We need the spacer between motor and propeller on our quadcopter; it centres the propeller and passes the drive.

Datum: the motor's top face, 36 mm across. A 10 mm pilot stands 3 mm above it, with four M3 threads round it on a 23 mm circle, 6.4 mm deep. The motor's outer rim is 3 mm lower and has cooling slots beside it, so the propeller's underside must be at least 10 mm above that rim.

The propeller's centre is 8 mm thick, with a 10 mm bore and four 3.2 mm holes on the same circle. A 2.5 mm clamp plate with a 10 mm bore lies on top. One set of screws goes through everything.

Peak torque is 2.2 N m, thrust 66 N, speed 3,400 rpm. Balance matters. 80 a year.

Balance asks for a part that is round and true, so it is turned from 6061-T6, with the four holes drilled in a jig and a black anodised finish.

The disc is 36 mm across, like the motor's face, and 9 mm high. That puts the propeller 12 mm above the rim. It also suits a stock screw: 9 + 8 + 2.5 = 19.5 mm, so an M3 × 25 has 5.5 mm in the motor's 6.4 mm thread.

Below, a 10.05 mm recess 4 mm deep fits over the 3 mm pilot without touching bottom. Above, a 9.95 mm boss centres the propeller. It is 6 mm high, less than the propeller's 8, so the clamp plate presses on the propeller and not on the boss.

Even without friction, the torque is only 2.2 / 0.0115 / 4 = 48 N a screw. A 5 mm hole through the middle saves a little weight.

The part in build123d (millimetres):

```python
"""Propeller hub."""

import math
from collections import namedtuple
from build123d import *

DOWN = (0, 0, -1)
LOW = (Align.CENTER, Align.CENTER, Align.MIN)
LEAD = 0.5  # lead-in chamfers
CLEAR = {3: 3.4, 4: 4.5, 5: 5.1}  # clearance holes
PROP_PCD = 23
PROP_PILOT = 10
HUB_D = 36
HUB_H = 9
HUB_BOSS = 6
Bore = namedtuple("Bore", "at along d depth tap tap_depth ream sink", defaults=(0, 0, 0, 0))


def sin(degrees):
    return math.sin(math.radians(degrees))


def cos(degrees):
    return math.cos(math.radians(degrees))


def facing(at, way):
    """A place whose z points along way."""
    return Location(Plane(Vector(at), z_dir=Vector(way)))


def rod(at, way, d, length, mode=Mode.ADD):
    with Locations(facing(at, way)):
        Cylinder(d / 2, length, align=LOW, mode=mode)


def drill(bores):
    for bore in bores:
        start = Vector(bore.at) - Vector(bore.along)
        rod(start, bore.along, bore.ream or bore.d, bore.depth + 1, Mode.SUBTRACT)
        if bore.tap:
            rod(start, bore.along, bore.tap, bore.tap_depth + 1, Mode.SUBTRACT)
        if bore.sink:
            with Locations(facing(bore.at, bore.along)):
                Cone(bore.sink / 2, 0, bore.sink / 2, align=LOW, mode=Mode.SUBTRACT)


def turned(profile, axis=Axis.Z):
    """A solid of revolution from (along, radius) corners."""
    with BuildPart() as solid:
        with BuildSketch(Plane.XZ):
            Polygon(*(profile if axis == Axis.X else [(r, z) for z, r in profile]), align=None)
        revolve(axis=axis)
    return solid.part


def square(pcd):
    return [(pcd / 2 * cos(a), pcd / 2 * sin(a)) for a in (45, 135, 225, 315)]


HUB_BORES = [Bore((x, y, HUB_H), DOWN, CLEAR[3], HUB_H + 2) for x, y in square(PROP_PCD)]
HUB_RECESS, HUB_EYE, HUB_PLAY = 4, 5, 0.05

outer, boss, recess, top = HUB_D / 2, (PROP_PILOT - HUB_PLAY) / 2, (PROP_PILOT + HUB_PLAY) / 2, HUB_H + HUB_BOSS
with BuildPart() as hub:
    add(turned([(HUB_RECESS, HUB_EYE / 2), (HUB_RECESS, recess), (LEAD, recess), (0, recess + LEAD), (0, outer - LEAD), (LEAD, outer), (HUB_H - LEAD, outer), (HUB_H, outer - LEAD),
                (HUB_H, boss), (top - LEAD, boss), (top, boss - LEAD), (top, HUB_EYE / 2)]))
    drill(HUB_BORES)

result = hub.part
```
